A cover closes the outside of a mower's drive wheel, hides its screw and gives the wheel its look. z runs outward from the wheel's inner plane, in mm.
- Wheel web: outer face at z = 26, with five 4.2 mm holes on a 60 radius.
- Wheel screw: head up to z = 29.8 in the middle.
- Rim: inner radius 84.3, outer edge at z = 33.5. Ten barbs reach in to radius 83.5 between z = 30 and 31.
- Tyre: starts at radius 87; beyond radius 90 it must stay free to flex.
- Nothing may stand out past z = 40.
- The coloured web must show through, and the cover must turn with the wheel.
- It is pushed on by hand, stays on over kerbs and roots, and comes off for service.
- Sun, rain, wet clippings.
- Two per mower, 40,000 a year.

Snapping on and off asks for a plastic that bends without cracking: PP, injection moulded. Sunlight makes plain PP brittle, so it must be a black, UV-stabilised grade.

A ring under the cover carries a bead of 84.1 mm radius. It passes the ten barbs and then overlaps them by 0.6 mm. Two jaws in the tool form the groove above the bead. The flange ends at radius 88 and rests on the rim's edge, so a knock goes into the rim and not into the snap. Five 4 mm pegs drop into the web's holes and turn the cover with the wheel.

The face is a five-pointed star. Between the arms lie pockets 7 mm deep with sloping walls, and a window in each shows the coloured web. The pockets' backs end at z = 26.4, just clear of the web. The middle is 2.5 mm thick and passes 3.7 mm over the screw head. The whole cover ends at z = 36.

The cover must also come off, so the bead's upper face slopes at 45° over its width of 0.8 mm, and the bead's outer edge ends at z = 29.3. A flatter face, rising only 0.3 mm over that width, would let the cover go on but hardly come off: with a friction of 0.3, pulling would take some 15 times the force that bends the ring inward, and pushing only 0.9 times. At 45° pulling takes 1.9 times that force, still twice the push, and a screwdriver under the flange, where the tyre gives way, can lift the cover off.

The part in build123d (millimetres):

```python
"""Wheel cover. A five-pointed star with a window in each pocket; its bead snaps into the rim."""

import math
from build123d import *

WALL = 3
TREAD_W = 33.5
WEB_Z = 26
COVER_R, COVER_Z, STAR_R, STAR_PHASE, STAR_DEPTH = 88, 36, 76, 60, 7
SPOKE = [(23, 9.5), (80, 2.6)]  # along and across a spoke: root and tip
STAR_WINDOW = [(27, 15), (67, 10), (62, 24), (30, 32)]
PEG_R = 60
PEG_TURN = 40
BEAD_R = 84.1
BEAD_Z = 29
UP = Vector(0, 0, 1)


def tan(degrees):
    return math.tan(math.radians(degrees))


def polar(r, degrees, y=0):
    return r * math.cos(math.radians(degrees)), y + r * math.sin(math.radians(degrees))


def peg(d, z0, z1, at=(0, 0), draft=0.6):
    """A round post, or the core of a hole: d across at z0, narrowing toward z1."""
    plane = Plane((*at, z0), x_dir=(1, 0, 0), z_dir=(0, 0, z1 - z0))
    if not draft:
        return Solid.make_cylinder(d / 2, abs(z1 - z0), plane)
    return Solid.make_cone(d / 2, d / 2 - abs(z1 - z0) * tan(draft), abs(z1 - z0), plane)


def drafted(face, z0, z1, draft):
    """A face of the XY plane, run from z0 to z1 and narrowing on its way."""
    face, way = face if face.normal_at().Z > 0 else -face, UP * abs(z1 - z0)
    body = Solid.extrude_taper(face, way, draft) if draft else Solid.extrude(face, way)
    return (body if z1 > z0 else body.mirror(Plane.XY)).translate(UP * z0)


def ring_of(shape, count, start=0):
    return [shape.rotate(Axis.Z, start + 360 * k / count) for k in range(count)]


def star_pocket(more, z0, z1):
    """The hollow between two spokes, with sloping walls, grown by more."""
    turn = lambda u, v: (Vector(u, -v).rotate(Axis.Z, 72).X, Vector(u, -v).rotate(Axis.Z, 72).Y)
    with BuildSketch() as plan:
        Polygon(*SPOKE, polar(130, 36), *(turn(*p) for p in reversed(SPOKE)), align=None)
        Circle(STAR_R, mode=Mode.INTERSECT)
        if more:
            offset(amount=more, kind=Kind.INTERSECTION)
    return drafted(plan.sketch.face(), z0, z1, 24)


floor, window = COVER_Z - STAR_DEPTH, Face(Wire.make_polygon(STAR_WINDOW))
with BuildPart() as cover:
    with BuildSketch(Plane.XZ):
        Polygon((0, COVER_Z), (COVER_R - 3, COVER_Z), (COVER_R, COVER_Z - 1.4), (COVER_R, TREAD_W), (BEAD_R - 0.8, TREAD_W), (BEAD_R - 0.8, BEAD_Z + 1.1), (BEAD_R, BEAD_Z + 0.3),  # 45 degrees, so that the cover comes off again
                (BEAD_R, BEAD_Z - 0.5), (BEAD_R - 0.9, WEB_Z + 0.6), (BEAD_R - 2.7, WEB_Z + 0.6), (BEAD_R - 2.9, TREAD_W), (0, TREAD_W), align=None)
    revolve(axis=Axis.Z)
    add(ring_of(star_pocket(2.2, COVER_Z - 1, WEB_Z + 0.4), 5, STAR_PHASE))
    add(ring_of(peg(4, WEB_Z + 1, WEB_Z - WALL, polar(PEG_R, PEG_TURN)), 5, STAR_PHASE))
    add(ring_of(star_pocket(0, COVER_Z, floor), 5, STAR_PHASE), mode=Mode.SUBTRACT)
    add(ring_of(drafted(window, floor, WEB_Z, 25), 5, STAR_PHASE), mode=Mode.SUBTRACT)

result = cover.part
```
